In a turret punch holder, disc springs push a screwed-on seat and a sliding guide apart. The bushing runs through the discs and ties the two together at rest, so the preload never reaches the length-setting knob. Heights start at its seat end.

- **Seat:** internal thread M45 x 1.5, complete from 2.5 to 9.8 mm; the bushing bottoms at 0.
- **Discs:** 46 mm bore, stacked from 9.8 to 77 mm.
- **Guide:** slides on the bushing with a 45.5 mm bore through its end wall, at 77 to 85 mm when at rest. The wall's far face is the stop, flat from 46.5 to 51 mm diameter. Beyond is a 52 mm bore.
- **No turning:** the guide has one keyway, 6.35 mm wide, its floor 28.5 mm from the axis.
- **Driver:** a 39.95 mm shaft turns inside; its shoulder stands at 91.15 mm. Leave 0.15 mm of end play.
- **Load:** 7.5 kN at rest. The guide leaves the stop by 11 mm and returns, up to 400 times a minute.
- **Assembly:** enters through the guide's 52 mm bore.
- Sparse oil, scale and dust; 1,500 a year.

The guide and discs slide on the outside and a shaft turns inside, with little oil, so the surfaces must be hard. I turn the bushing from 16MnCr5 hollow bar, case-harden it to 60 HRC and grind it. The thread stays soft, because a 0.5 mm case on both flanks would harden its 1.5 mm pitch nearly through.

- **Fits:** 45.45 mm outside and 40 mm inside leave 0.05 mm of play in the guide and on the shaft.
- **Weakest section:** the thread relief, 42.8 mm outside and 40 mm inside, has 182 mm². At rest that is 7,500/182 = 41 MPa. The return blows add to it and need testing.
- **Stop:** a 6 mm collar starts at 85 mm. Its land ends at 50.7 mm diameter, so it bears only on the wall's flat part. A relief 0.3 mm deep lets the wheel grind up to the shoulder.
- **Lug:** 6 mm wide, it runs in the keyway. Round cuts at its roots keep the flanks straight past the keyway's edges.

The model, in build123d:

```python
"""Bushing."""

from build123d import *

EDGE = 0.5  # chamfer on turned edges
RELIEF_W, RELIEF_R = 2.5, 0.8
WHEEL_RELIEF = (0.3, RELIEF_W, 1.1)  # depth, width and ramp at ground shoulders, DIN 509 E
BOLT_RELIEF = (1.1, 4, 2)
BORE_D, NECK_D, NECK_L = 52, 45.5, 8  # for punch and bushing
KEYWAY_TO = 28.5
DISC_FREE, DISC_PRELOAD = 6.2, 0.6  # 7.5 kN at rest, 16.8 kN at full stroke
DISC_FITTED = DISC_FREE - DISC_PRELOAD
DISCS = 12
SEAT_T = 11.3
SEAT_THREAD = 45
SEAT_LIP = 1.5
BUSHING_D, BUSHING_BORE, BUSHING_THREAD_L = NECK_D - 0.05, 40, 13  # runs in the guide's neck
COLLAR_D, COLLAR_T, COLLAR_Z = BORE_D - 0.3, 6, SEAT_T - SEAT_LIP + DISCS * DISC_FITTED + NECK_L  # ends the return stroke
LUG_W, LUG_D, LUG_RELIEF_D, LUG_RELIEF_Y = 6, 2 * KEYWAY_TO - 0.8, 5, 25.5  # runs in the keyway


def half_section(*corners):
    """The sketch of a turned piece, from (diameter, z) corners; a third number rounds the corner."""
    with BuildSketch(Plane.XZ) as section:
        Polygon(*[(d / 2, z) for d, z, *_ in corners], align=None)
        for d, z, radius in (corner for corner in corners if len(corner) == 3):
            fillet(vertices().sort_by_distance((d / 2, z))[0], radius)
    return section.sketch


def relief(d, z, way=1, inside=False, form=WHEEL_RELIEF, radius=RELIEF_R):
    """The corners of a relief, from the diameter d, which lies this way along z, to its shoulder."""
    depth, width, ramp = form
    root = d + 2 * depth * (1 if inside else -1)
    return [(d, z + way * width), (root, z + way * (width - ramp)), (root, z, radius)]


def rims(*places):
    """The round edges of the piece in work at these (diameter, z)."""
    return [e for e in edges().filter_by(GeomType.CIRCLE) if any(abs(2 * e.radius - d) + abs(e.arc_center.Z - z) < 1e-3 for d, z in places)]


top, land = COLLAR_Z + COLLAR_T, COLLAR_D - 2 * EDGE  # the land clears the relief in the guide's bore
with BuildPart() as bushing:
    revolve(half_section(
        (BUSHING_BORE, 0), (SEAT_THREAD, 0), *relief(SEAT_THREAD, BUSHING_THREAD_L, -1, form=BOLT_RELIEF), (BUSHING_D, BUSHING_THREAD_L),
        *relief(BUSHING_D, COLLAR_Z, -1), (land, COLLAR_Z), (LUG_D, COLLAR_Z + (LUG_D - land) / 2), (LUG_D, top), (BUSHING_BORE, top)), Axis.Z)
    chamfer(rims((SEAT_THREAD, 0), (BUSHING_BORE, top)), 2 * EDGE)
    with BuildSketch(Plane.XY.offset(COLLAR_Z)):  # the collar is cut back round its lug
        Circle(LUG_D)
        Circle(COLLAR_D / 2, mode=Mode.SUBTRACT)
        Rectangle(LUG_W, LUG_D, align=(Align.CENTER, Align.MIN), mode=Mode.SUBTRACT)
        with Locations((0, LUG_RELIEF_Y)), GridLocations(LUG_W + LUG_RELIEF_D, 0, 2, 1):
            SlotCenterPoint((0, LUG_RELIEF_D), (0, 0), LUG_RELIEF_D)
    extrude(amount=COLLAR_T, mode=Mode.SUBTRACT)

result = bushing.part
```
